A belt drive runs along the right side of the robot's forearm. It needs a cover that keeps powder out and can be taken off to change the belt.

Datum is the wrist centre: x forward, y outward to the right, z up. The forearm's flat side face is at y 47, from x −225 to a round end of about 45 mm radius round the wrist axis. A gasket squeezed to 0.5 mm lies on it. M3 threads are at (x, z) (−217, ±32), (−154, ±43), (−89, ±46), (−28, ±41) and (36, ±21).

Inside, a reducer flange 76 mm in diameter stands out to y 51 at x 0. Its eight M3 screw heads, 5.5 mm across, reach y 54; they stand on a 69 mm circle, every 45° from straight ahead. Pulleys 32 mm in diameter at x 0 and −135, and their shafts, reach y 60. The outside should blend into the forearm and be easy to blow clean. No load but a knock or a leaning hand. 300 a year.

The cover continues the forearm's curved skin, so it is a shallow shell with curvature in both directions. At 300 a year a sand-cast pattern is cheaper than press tools. A356 also gives a stiff rim for the gasket.

The wall is 4 mm. Over the drive the outside is at y 66 and the inside at 62, 2 mm clear of the shaft ends. Toward the rear it slims down with the forearm.

The rim is faced flat at y 47.5, on the squeezed gasket. Ten M3 hold it. The six along the rim sit in 12 mm seats that run out through the skin, on 3.5 mm of metal. The four round the nose have their own posts inside, because the wall curves away there, and 6.2 mm counterbores.

The reducer's flange would touch the two front posts, so a shallow 77 mm relief is bored round it, to y 52. The flange's screw heads stand higher, but pass 3 mm beside the posts.

CAD program (CadQuery, mm):

```python
"""Right forearm cover. The origin is the wrist centre, but y points left here, so the cover lies at negative y."""

from math import cos, hypot, radians, sin, tan
import cadquery as cq

CLEARANCE = {3: 3.4}
COUNTERBORE = {3: 6.2}


def right(out):
    return cq.Workplane("XZ", origin=(0, -out, 0))


def polar(r, angle):
    return r * cos(radians(angle)), r * sin(radians(angle))


def both_sides(*points):
    return (*points, *((u, -v) for u, v in points[::-1]))


DRAFT = 1.5
FORE_ROWS = (
    (-254, -53, 53, 53, 24, 24, 1, 1), (-225, -54, 54, 58, 24, 24, 0.75, 0.75), (-180, -56, 56, 64, 24, 24, 0.5, 0.5),
    (-130, -57, 57, 66, 21, 21, 0.35, 0.35), (-70, -55, 55, 66, 18, 18, 0.22, 0.22), (0, -47, 47, 66, 14, 14, 0.1, 0.1))
FORE_WALL = 4
SEAM = 0.5
J5_FLANGE_D, J5_FLANGE = 76, 4
FORE_SIDE = 47
FORE_COVER_FROM = -225
FORE_COVER_POINTS = both_sides((-217, 32), (-154, 43), (-89, 46))
NOSE_POINTS = both_sides((-28, 41), polar(42, 30))
FORE_COVER_SPOT = 12


def clear(out, points, size, grip, counterbore, height=30):
    """Clearance holes below the heads, and counterbores above; the heads bear on the plane this far out."""
    holes = right(out).pushPoints(points).circle(CLEARANCE[size] / 2).extrude(-grip)
    heads = right(out).pushPoints(points).circle(counterbore / 2).extrude(height)
    return holes.union(heads)


def quadrant(half, wide, r, oval):
    """Control points of a quarter section, from the parting line to the middle of the side: a drafted, rounded box blended with an ellipse."""
    flank = wide - 1.15 * r
    edge = half - tan(radians(DRAFT)) * flank
    box = [(half, 0), ((5 * half + edge) / 6, flank / 6), ((half + edge) / 2, flank / 2), (edge, flank),
           (edge - 0.02 * r, wide - 0.42 * r), (edge - 0.42 * r, wide), (edge - 1.15 * r, wide), (0, wide)]
    grow = 3 / (2 + cos(radians(15)))
    ellipse = [(half, 0), (half, wide * radians(5)), *((half * u, wide * v) for u, v in (polar(grow, a) for a in range(15, 91, 15)))]
    return [(u + oval * (p - u), v + oval * (q - v)) for (u, v), (p, q) in zip(box, ellipse)]


def half_section(row, side):
    """A uniform cubic spline with the quadrants' control points, drawn through its knots."""
    station, low, high, wide, r_left, r_right, oval_low, oval_high = row
    mid, half, r = (low + high) / 2, (high - low) / 2, r_left if side > 0 else r_right
    poles = [(mid + u, v) for u, v in quadrant(half, wide, r, oval_high)] + [(mid - u, v) for u, v in quadrant(half, wide, r, oval_low)[-2::-1]]
    p = [cq.Vector(station, side * v, u) for u, v in poles[::side]]
    knots = [
        p[0],
        p[1] * (1 / 4) + p[2] * (7 / 12) + p[3] * (1 / 6),
        *((a + b * 4 + c) * (1 / 6) for a, b, c in zip(p[2:], p[3:], p[4:-2])),
        p[-2] * (1 / 4) + p[-3] * (7 / 12) + p[-4] * (1 / 6),
        p[-1],
    ]
    tangents = [(p[1] - p[0]) * 3, (p[-1] - p[-2]) * 3]
    return cq.Edge.makeSpline(knots, tangents=tangents, parameters=[float(k) for k in range(13)], scale=False)


def even(rows, count=20):
    """Rows at even steps, on curves that pass through the given ones and never overshoot them."""
    steps = [hypot(b[0] - a[0], max(abs(v - u) for u, v in zip(a[1:4], b[1:4]))) for a, b in zip(rows, rows[1:])]
    rates = [[(v - u) / h for u, v in zip(a, b)] for a, b, h in zip(rows, rows[1:], steps)]
    slopes = [rates[0], *([2 * p * q / (p + q) if p * q > 0 else 0 for p, q in zip(a, b)] for a, b in zip(rates, rates[1:])), [1] + [0] * 7]
    out = []
    for i in range(count):
        s, k = i * sum(steps) / (count - 1), 0
        while k < len(steps) - 1 and s > steps[k]:
            s, k = s - steps[k], k + 1
        t, h = s / steps[k], steps[k]
        out.append([(1 + 2 * t) * (1 - t) ** 2 * a + t * (1 - t) ** 2 * h * p + t * t * (3 - 2 * t) * b + t * t * (t - 1) * h * q
                    for a, b, p, q in zip(rows[k], rows[k + 1], slopes[k], slopes[k + 1])])
    return out


def inset(rows, wall):
    """The rows of the room inside a wall."""
    out = []
    for k, row in enumerate(rows):
        a, b = rows[max(k - 1, 0)], rows[min(k + 1, len(rows) - 1)]
        low, high, wide = (wall if row is rows[-1] else wall * hypot(1, (b[i] - a[i]) / (b[0] - a[0])) for i in (1, 2, 3))
        out.append((row[0], row[1] + low, row[2] - high, row[3] - wide, row[4] - wall, row[5] - wall, *row[6:]))
    return out


def body(rows, wall=0):
    """A smooth solid through the rows, or the room inside it; a barrel about y closes its last end."""
    rows = inset(rows, wall) if wall else rows
    sections = [cq.Wire.assembleEdges([half_section(row, 1), half_section(row, -1)]) for row in even(rows)]
    solid = cq.Solid.makeLoft(sections)
    a, b = half_section(rows[-1], 1).trim(0, 6), half_section(rows[-1], -1).trim(6, 12)
    profile = cq.Wire.assembleEdges([b, a, cq.Edge.makeLine(a.endPoint(), b.startPoint())])
    barrel = cq.Solid.revolve(profile, [], 180, cq.Vector(0, 0, 0), cq.Vector(0, 1, 0))
    return cq.Workplane(obj=solid).union(cq.Workplane(obj=barrel))


def side_space(y, start, lean):
    """All that lies to the right of a side face and beyond its step, which leans for draft."""
    corners = [(start, -y), (600, -y), (600, -y - 60), (start + lean, -y - 60)]
    return cq.Workplane("XY").polyline(corners).close().extrude(200, both=True)


def posts(points, d, depth):
    """Drafted bosses that stand in the cover's room."""
    cone = cq.Solid.makeCone(d / 2, d / 2 + depth * tan(radians(2)), depth)
    return right(FORE_SIDE - 4).pushPoints(points).eachpoint(lambda loc: cone.moved(loc), True)


skin = body(FORE_ROWS).intersect(side_space(FORE_SIDE + SEAM, FORE_COVER_FROM + SEAM, 2))
room = (
    body(FORE_ROWS, FORE_WALL)
    .intersect(side_space(FORE_SIDE - 3, FORE_COVER_FROM + 5, 4))
    .cut(posts(FORE_COVER_POINTS, FORE_COVER_SPOT + 5, 30))
    .cut(posts(NOSE_POINTS, 12, 30))
)
reducer_relief = right(FORE_SIDE).circle((J5_FLANGE_D + 1) / 2).extrude(J5_FLANGE + 1)

result = (
    skin.cut(room)
    .cut(clear(FORE_SIDE + 4, FORE_COVER_POINTS, size=3, grip=4, counterbore=FORE_COVER_SPOT))
    .cut(clear(FORE_SIDE + 7, NOSE_POINTS, size=3, grip=7, counterbore=COUNTERBORE[3]))
    .cut(reducer_relief)
)
```
